- Inside an air pressure regulator, this part passes the diaphragm's upward push to the valve poppet. When the diaphragm sinks, it must stay behind and so uncover a relief hole.
- Heights run down from the poppet's lower face, valve shut.
- Poppet: 5 mm floor with a 6.5 mm hole. It has its own guide, not exactly in line.
- Guide: 10 mm bore in aluminium, from 25.7 to 43.5 mm down. No air may pass along it, as the diaphragm senses pressure through another hole.
- Relief seat on the diaphragm: a cup 10.8 mm wide, its floor 49 mm down, with a 3 mm hole in the middle.
- A rubber pad, 7 mm wide and 2 mm thick, is vulcanised to the lower end. Its 5 mm button stands 0.3 mm proud.
- Stroke 3 mm; thrust about 185 N, return spring and seal friction together.
- Damp, oily air, 5 to 50 °C. 3,000 a year.

The poppet and this part each have a guide, so a rigid joint between them would bind. A 6 mm pin therefore floats in the 6.5 mm hole. The shoulder below it pushes the poppet, and a circlip groove 5 mm above the shoulder hangs the stem from it. Without the clip the stem could drop with the diaphragm and keep the relief hole shut.

From shoulder to lower end is 49 mm, which just reaches the cup's floor with the valve shut. The brass end then takes the thrust, and the pad's button is pressed in by only its 0.3 mm.

The body is 9.92 mm, for 0.08 mm of play in the guide. An O-ring groove with a 6.5 mm root takes a 2 mm cord at 12.5% squeeze, light because friction here shifts the pressure setting. The groove stays inside the bore over the whole stroke.

Brass C360 turns quickly, doesn't rust in damp air and bonds to rubber.

The part in OpenSCAD (millimetres):

```openscad
// Stem, drawn with z = 0 at the poppet's lower face and z upward.
// FLANGE_Z, SEAT_Z, STEM_RING_Z, RELIEF_TOP and POPPET_Z count from the pipe's axis instead, 3.7 below that face.

$fn = 96;
eps = 0.01;

FLANGE_Z = -48.5;
SEAT_Z = 4;
GUIDE_BORE = 10;
POPPET_T = 5;
RELIEF_PAD = [7, 2];  // diameter, thickness
SEAL_BITE = 0.3;
STEM_RING_BORE = 6.5;
STEM_RING_CORD = 2;
STEM_RING_Z = -33;
PLAY = 0.08;
PIN_D = 6;
PIN_L = 8;
// DIN 471 6 x 0.7
STEM_CLIP_GROOVE = 5.7;
STEM_CLIP_SLOT = 0.8;
DIAPHRAGM_GRIP = 1.7;
RELIEF_H = 4;
CUP_H = 2.5;

RELIEF_TOP = FLANGE_Z + DIAPHRAGM_GRIP + RELIEF_H;
POPPET_Z = SEAT_Z - SEAL_BITE;  // the poppet's lower face, valve shut; the valve seat bites SEAL_BITE deep into the poppet's rubber
STEM_L = POPPET_Z - RELIEF_TOP + CUP_H;
STEM_R = (GUIDE_BORE - PLAY) / 2;

// Half sections (r, z), to be turned about z

module stem_outside() {
    polygon([
        [0, -STEM_L],
        [STEM_R - 0.4, -STEM_L],
        [STEM_R, 0.7 - STEM_L],
        [STEM_R, 0],
        [PIN_D / 2, 0],
        [PIN_D / 2, PIN_L - 0.8],
        [PIN_D / 2 - 0.4, PIN_L],
        [0, PIN_L]
    ]);
}

module groove(root, z, width) {
    translate([root / 2, z])
        square([6, width]);
}

module relief_pad_pocket() {
    translate([-eps, -STEM_L - eps])
        square([RELIEF_PAD[0] / 2 + eps, RELIEF_PAD[1] + eps]);
}

module stem() {
    rotate_extrude()
        difference() {
            stem_outside();
            groove(STEM_RING_BORE, STEM_RING_Z - POPPET_Z, 1.5 * STEM_RING_CORD);
            groove(STEM_CLIP_GROOVE, POPPET_T, STEM_CLIP_SLOT);
            relief_pad_pocket();
        }
}

stem();
```
